The front and rear of a removable pipetting head are each closed by a flat cover, and the same part must serve on both. The plastic block behind it is 127 mm wide with R4 upright edges and 50 mm high. Measured from its foot, M3 threads lie at x = ±27: at heights 18 and 43 in front, and the same behind. A metal plate flush with the block continues up to 56. Below, another plate juts out 2 mm. In front a label 44 x 20 mm is taped on at height 18; behind, a circuit board 62 x 22 mm shares the lower screws and is pressed by four spring contacts. It is handled during cleaning. Two a head make 1,000 a year.

The lower plate juts out 2 mm, so a 2 mm sheet finishes flush with it. The material is aluminium 5052, cut by laser, tumbled to take off the sharp edges that hands would meet, and anodised.

The plate is 118 mm wide. The block's flat face between its rounded edges is 119 mm, so the sheet lies flat everywhere. In height it runs from 0.3 to 55.7 mm, which leaves a 0.3 mm gap at foot and top and covers the joint between block and upper plate.

Four 3.4 mm holes match the threads. They are symmetrical about the middle, so one part fits both sides after a half turn. In front the lower screw heads stand just outside the label. Behind, the lower pair holds the circuit board, which gets a flat, stiff backing against its spring contacts.

The part in CadQuery (millimetres):

```python
"""Head plate, drawn in its place at the front of the head.

z is measured up from the bench, so the block's foot lies at z = 329; y runs to the rear, and the block's front face lies at y = -48.
"""

import cadquery as cq

SHEET = 2
SEAM = 0.3
WINDOW_Z = 347
HEAD_Y = 50
BLOCK_BOTTOM, BLOCK_TOP, SEAL_TOP, BLOCK_Y = 329, 379, 385, HEAD_Y - SHEET
HEAD_PLATE_X = 59
HEAD_PLATE_SCREW_X = 27
CLEARANCE = {2.5: 2.9, 3: 3.4, 4: 4.5, 5: 5.5}

plate = (
    cq.Workplane("XZ", origin=(0, -BLOCK_Y, 0))
    .center(0, (BLOCK_BOTTOM + SEAL_TOP) / 2)
    .rect(2 * HEAD_PLATE_X, SEAL_TOP - BLOCK_BOTTOM - 2 * SEAM)
    .extrude(SHEET)
    .edges("|Y")
    .fillet(2)
)

holes = (
    cq.Workplane("XZ", origin=(0, -BLOCK_Y, 0))
    .pushPoints([(s * HEAD_PLATE_SCREW_X, z) for z in (WINDOW_Z, BLOCK_TOP - 7) for s in (1, -1)])
    .circle(CLEARANCE[3] / 2)
    .extrude(SHEET)
)

result = plate.cut(holes)
```
